This shell closes the top, front and back of a robot's camera head, between two upright side plates. Datum: the level tilt axis, 97 mm above the base's top.

- Side plates: inner faces 146 mm apart. At each end a gasket fills 1.2 mm. Each plate has four M4 screws, 81 mm from the axis, at 25° and 90° either side of the top.
- Base: two ribs reach ±71.2 mm front and back and guide the shell as it comes straight down. Leave 1.35 mm under its lower edges for foam.
- The tilt drive inside reaches 83 mm from the axis. The pan drive stands on the base and reaches 68 mm to the back.
- Back: a service opening 92 × 24, centred 73.5 below the axis, and a cover on four M4 screws at ±55, ±13 from its centre.
- Outer limits: 95 mm radius, ±80 front to back near the base.
- Outdoors, IP55; 200 a year.

The outline is the same all along the tilt axis, so one extruded section gives the whole shell. Rolled sheet would need screw bosses welded in at both ends. A year's need is only about 29 m of profile, but the die replaces that work on every piece.

The section is a barrel of 89 mm radius running into straight sides at ±75. The wall is 3.5 mm thick and clears the tilt drive by 2.5 mm, the pan drive by 3.5 and the base's ribs by 0.3. It is open below, so it drops over whatever already stands on the base.

Four screw ports run through its length and are tapped M4, 12 deep, at each end. Each port has a 1.7 mm slit toward the inside, which keeps the die free of hollow cores. I saw it to 143.6 mm, then mill the service opening with 6 mm corners and four 5.4 mm holes for clinch nuts, as the wall would give an M4 screw less than its own diameter of thread.

The part in CadQuery (millimetres):

```python
"""Hood. The origin lies on the tilt axis: z runs along it, y up and x to the back.
TILT_Z, BASE_Z1 and HEAD_COVER_Z are heights above the ground."""

from math import cos, radians, sin, sqrt
import cadquery as cq

TILT_Z = 789
PITCH = {3: 0.5, 4: 0.7, 5: 0.8, 6: 1, 8: 1.25}
SMALL_CLINCH_HOLE = 5.4
GASKET_GAP = 1.2
SILL_GAP = 1.35
HEAD_X = 85
HEAD_Y = 75
BARREL_R = 89
BASE_Z1 = 692
CHEEK_T = 12
HOOD_T = 3.5
CHEEK_X = HEAD_X - CHEEK_T
HOOD_X = CHEEK_X - GASKET_GAP
HOOD_PORTS = [(81 * sin(radians(a)), 81 * cos(radians(a))) for a in (-90, -25, 25, 90)]
HEAD_COVER_Z = 715.5
HEAD_COVER_SCREW = (55, 13)
HEAD_DOOR = (46, 12)


def head_side(inset=0, gap=SILL_GAP):
    """The head's outline about the tilt axis, as long as the hood; it ends that gap above the base."""
    r, x, fillet = BARREL_R - inset, HEAD_Y - inset, 10 + inset
    bottom = BASE_Z1 + gap - TILT_Z
    # the fillet runs from (x, y) on the flat side to (tx, ty) on the barrel
    y = -sqrt((r + fillet) ** 2 - (x + fillet) ** 2)
    tx, ty = (x + fillet) * r / (r + fillet), y * r / (r + fillet)
    return (
        cq.Workplane("XY", origin=(0, 0, -HOOD_X))
        .moveTo(-x, bottom)
        .lineTo(-x, y)
        .tangentArcPoint((-tx, ty), relative=False)
        .threePointArc((0, r), (tx, ty))
        .tangentArcPoint((x, y), relative=False)
        .lineTo(x, bottom)
        .close()
        .extrude(2 * HOOD_X)
    )


hood = head_side().cut(head_side(HOOD_T))

# open M4 ports along the hood; their slits face inward
for x, y in HOOD_PORTS:
    port = cq.Workplane(cq.Plane(origin=(x, y, -HOOD_X), xDir=(-x, -y, 0), normal=(0, 0, 1)))
    hood = (
        hood.union(port.moveTo(-1.25, 0).slot2D(2.5 + 9, 9).extrude(2 * HOOD_X))
        .cut(port.circle((4 - PITCH[4]) / 2).extrude(2 * HOOD_X))
        .cut(port.rect(6, 1.7, centered=(False, True)).extrude(2 * HOOD_X))
    )

for z in (-HOOD_X, HOOD_X - 12):
    hood = hood.cut(
        cq.Workplane("XY", origin=(0, 0, z)).pushPoints(HOOD_PORTS).circle(4 / 2).extrude(12)
    )

door = cq.Workplane("YZ", origin=(HEAD_Y - HOOD_T, HEAD_COVER_Z - TILT_Z, 0))
hood = hood.cut(
    door.rect(2 * HEAD_DOOR[1], 2 * HEAD_DOOR[0]).extrude(HOOD_T).edges("|X").fillet(6)
)
hood = hood.cut(
    door.rarray(2 * HEAD_COVER_SCREW[1], 2 * HEAD_COVER_SCREW[0], 2, 2)
    .circle(SMALL_CLINCH_HOLE / 2)
    .extrude(HOOD_T)
)

result = hood
```
